In a palletizing robot a link runs parallel to the forearm and keeps the tool level. Its two eyes must stand 1350 mm apart, and a fitter must be able to set that distance finely with both eyes already pinned. The eyes are bought rod ends, available in either hand, whose M30 x 2 studs are threaded from 44 to 110 mm from the eye's centre; each takes a 15 mm lock nut. The static pull is 5.1 kN, and braking can double or reverse it, so allow 10 kN either way. Another link passes 32 mm from the axis. The hall is dusty, and 300 are needed a year.

Push decides the section, because the link is long and slender. A tube of 38 x 5 mm has a second moment of 72,000 mm⁴, so over 1350 mm it buckles at π² x 210,000 x 72,000 / 1350² = 82 kN, eight times the load. Its 19 mm radius clears the neighbour at 32 mm.

The 28 mm bore is already right for tapping M30 x 2, so S355 tube is sawn to 1216 mm and threaded directly, with no welded ends. At the thread 427 mm² remain, which gives 23 MPa at 10 kN.

One end is tapped right-hand and the other left-hand. Turning the pinned rod then changes its length by 4 mm a turn, without steps. The threads are 55 mm deep and the studs enter 43, which leaves room to shorten. It is painted.

The part in build123d (millimetres):

```python
"""Upper rod. z runs along the tube from its end with the right-hand thread, 67 mm from the centre of that end's eye."""

from collections import namedtuple
from build123d import *

Holes = namedtuple("Holes", "face spots d depth pitch blind reamed flat sunk left_hand", defaults=(0, False, False, False, 0, False))
PITCH = {3: 0.5, 4: 0.7, 5: 0.8, 6: 1, 8: 1.25, 10: 1.5, 12: 1.75, 16: 2, 20: 2.5}


def top(z, x=0, y=0):
    return Plane((x, y, z), (1, 0, 0), (0, 0, 1))


def under(z, x=0, y=0):
    return Plane((x, y, z), (1, 0, 0), (0, 0, -1))


def tapped(face, spots, thread, depth, blind=True, pitch=None, sunk=0):
    return Holes(face, spots, thread, depth, pitch or PITCH[thread], blind, sunk=sunk)


MIDDLE = [(0, 0)]
FOREARM = 1350
ROD_TUBE = (38, 5)
ROD_TUBE_FROM = 67
ROD_THREAD = 30
ROD_PITCH = 2


def tap_drill(holes):
    """Diameter and depth of the drill that goes before the tap."""
    d = holes.d - holes.pitch
    return round(d + 0.01, 1) if d < 13 else round(2 * d) / 2, holes.depth + 2 * holes.pitch * holes.blind


def places(holes):
    return [holes.face.location * Pos(*spot) for spot in holes.spots]


def drill(*patterns):
    """Sinks the holes into the part that is being built."""
    tools = []
    for holes in patterns:
        d, depth = tap_drill(holes) if holes.pitch else (holes.d, holes.depth)
        mouth = [(holes.sunk / 2, 0), (holes.d / 2, (holes.d - holes.sunk) / 2)] if holes.sunk else [(holes.d / 2, 0)]
        half = [(0, 0), *mouth, (holes.d / 2, -holes.depth)]
        if holes.pitch and holes.blind:
            half += [(d / 2, -holes.depth), (d / 2, -depth)]
        half.append((0, -depth - 0.3 * d * holes.blind))
        tool = Solid.revolve(Face(Wire.make_polygon([(r, 0, z) for r, z in half])), 360, Axis.Z)
        tools += [place * tool for place in places(holes)]
    add(tools, mode=Mode.SUBTRACT)


def round_tube(tube, long, *holes):
    with BuildPart() as part:
        with BuildSketch():
            Circle(tube[0] / 2)
            Circle(tube[0] / 2 - tube[1], mode=Mode.SUBTRACT)
        extrude(amount=long)
        if holes:
            drill(*holes)
    return part.part


def rod_taps(centres):
    """A right-hand and a left-hand thread: the pinned rod is turned until the tool is level, and then locked"""
    right = tapped(under(0), MIDDLE, ROD_THREAD, 55, pitch=ROD_PITCH)
    return [right, right._replace(face=top(centres - 2 * ROD_TUBE_FROM), left_hand=True)]


result = round_tube(ROD_TUBE, FOREARM - 2 * ROD_TUBE_FROM, *rod_taps(FOREARM))
```
